Each folding arm of our spraying drone is pulled shut by an over-centre lever. Two equal flat links, side by side, tie that lever to the frame; please design the link.

Take the frame pin as origin, with x toward the lever's pin, which is 51.4 mm away. Both pins are 4 mm rivets, and sleeves of 7 mm outside diameter keep the pair 9 mm apart. The pair holds 800 N when shut. It should stretch about 0.2 mm under that load, so that wear doesn't slacken the lock. Below the line of the pins 12 mm is free, but only 7 close to the lever's pin, where the open lever rests on the link.

When the lock is open the link swings 28° clockwise and must stop there by itself. The frame offers a wall 8 mm from the frame pin, square to the arm; the shut link points 7.3° clockwise of the arm. The wall begins about 6 mm above the pin.

It is wetted by spray and washed daily. Yearly need: 160,000.

A straight strip would hardly stretch at 400 N a link, so the shape has to supply the spring. I bow the middle to one side and narrow it to 4.5 mm, in 2 mm plate. Its centre runs 6.75 mm off the line of the pins.

The waist then bends as well as pulls: 400 / 9 = 44 MPa of tension plus 400 × 6.75 / 6.75 mm³ = 400 MPa of bending. Hard-rolled 301 stainless carries that elastically and stands the spray. The waist alone gives about 0.15 mm, and the rest of the link brings it near 0.2.

The eye at the lever's pin is 13 mm wide, and both holes are 4.1 mm. Just before it the lower edge rises to about 7 mm from the line, to take the open lever. A thumb beside the frame pin reaches 14.1 mm above the line and meets the wall when the link swings open, so no separate stop is needed. Everything lies in one plane, so one press stroke blanks and pierces it, and tumbling takes off the burr.

CAD program (CadQuery, mm):

```python
"""Lock link."""

import math
import cadquery as cq

LINK_PIN, CAM_PIN = (-28, -35.5), (23, -42)
LINK_W = 13
LINK_T = 2
LOCK_PIN_D = 4
LINK_BOW, LINK_WAIST = 9, 4.5  # the links are the lock's spring


def outline(plane, corners):
    """A closed wire through corners (x, y, radius)."""
    runs = []
    for before, corner, after in zip(corners[-1:] + corners[:-1], corners, corners[1:] + corners[:1]):
        here = cq.Vector(*corner[:2])
        back = (cq.Vector(*before[:2]) - here).normalized()
        on = (cq.Vector(*after[:2]) - here).normalized()
        half = back.getAngle(on) / 2
        reach = corner[2] / math.tan(half)
        middle = here + (back + on).normalized() * (corner[2] / math.sin(half) - corner[2])
        runs.append((here + back * reach, middle, here + on * reach))
    end = runs[0][0]
    wire = cq.Workplane(plane).moveTo(end.x, end.y)
    for start, middle, following in runs:
        if (start - end).Length > 1e-6:
            wire = wire.lineTo(start.x, start.y)
        wire = wire.threePointArc((middle.x, middle.y), (following.x, following.y))
        end = following
    return wire.close()


def lock_link_corners():
    """The link along x from its frame pin; the thumb meets the stop wall when it is swung open.
    The bowed waists of a pair stretch 0.2 under the lock's preload of 800 N, twice what flight asks."""
    length, r, waist = math.dist(LINK_PIN, CAM_PIN), LINK_W / 2, LINK_WAIST - LINK_BOW
    return [(-r, -LINK_BOW, 8), (length - 16, -LINK_BOW, 10), (length - 4, -r, 5), (length + r, -r, r - 0.1), (length + r, r, r - 0.1),
            (length - r, r, 5), (length - 9, waist + 1.5, 3), (length - 16.5, waist, 6), (11, waist, 4), (10, r, 1.5), (1, r, 2), (1, 14.1, 2.5),
            (-r, 14.1, 4)]


link = (
    outline("XY", lock_link_corners())
    .pushPoints([(0, 0), (math.dist(LINK_PIN, CAM_PIN), 0)])
    .circle(LOCK_PIN_D / 2 + 0.05)
    .extrude(LINK_T)
)

result = link
```
